The bolted-on roof of an outdoor cabinet needs a seal between its flat underside and the cabinet's flat top. Air leaves the cabinet through the roof, and a little rain may get in the same way.

- The top is 700 mm wide and 400 mm deep, flat from 3 mm behind its front edge.
- The roof's underside has an opening of 580 × 320 mm, centred on the top. The seal must surround it.
- Four studs at 310 mm either side of the middle, 130 and 260 mm from the front, draw the roof down on round spacers, 14 mm in diameter and 2 mm high.
- Water that drips inside the seal must run out at the front, where the roof overhangs by 55 mm.
- The seal must stay in place while the roof is lowered, and come away with simple tools.
- -25 to 45 °C, outdoors.
- 200 sets a year, one seal each.

Two flat sheets held 2 mm apart suit a soft flat seal. EPDM sponge stands weather and cold, and 3 mm of it is squeezed to 2 mm, by a third. The spacers set that squeeze. If the nuts pressed on foam alone, they would flatten it at the studs and leave it slack between them.

The ring is 646 × 388 mm outside and 26 mm wide. Its side strips are centred on the studs, so with 14 mm holes for the spacers, 6 mm of foam still runs past on each side. Its inner edge lies at least 7 mm outside the roof's opening, so the whole width is pressed.

One gap of 20 mm is left in the middle of the front strip. Without it, water inside the ring would collect on the cabinet's top. The overhang shelters the gap from rain.

The seal is laser-cut from self-adhesive sheet. That needs no mould for 200 a year, and the adhesive holds it while the roof comes down.

The part in build123d (millimetres):

```python
"""Roof gasket. The soffit squeezes it down to the spacers; what drips inside it leaves by the gap under the front eave"""

from build123d import *

BODY_D = 400
ROOF_GASKET_W, ROOF_GASKET_T, ROOF_GASKET_D, ROOF_DRAIN = 26, 3, 388, 20
ROOF_SPACER_D = 14
ROOF_STUD_X, ROOF_STUD_Y, ROOF_STUD_PITCH = 310, 195, 130
ROOF_STUDS = [(x * ROOF_STUD_X, ROOF_STUD_Y + y * ROOF_STUD_PITCH / 2) for x in (-1, 1) for y in (-1, 1)]

with BuildPart() as gasket:
    with BuildSketch():
        with Locations((0, BODY_D / 2)):
            RectangleRounded(2 * ROOF_STUD_X + ROOF_GASKET_W, ROOF_GASKET_D, 10)
            RectangleRounded(2 * ROOF_STUD_X - ROOF_GASKET_W, ROOF_GASKET_D - 2 * ROOF_GASKET_W, 5, mode=Mode.SUBTRACT)
        Rectangle(ROOF_DRAIN, BODY_D, mode=Mode.SUBTRACT)
        with Locations(*ROOF_STUDS):
            Circle(ROOF_SPACER_D / 2, mode=Mode.SUBTRACT)
    extrude(amount=ROOF_GASKET_T)

result = gasket.part
```
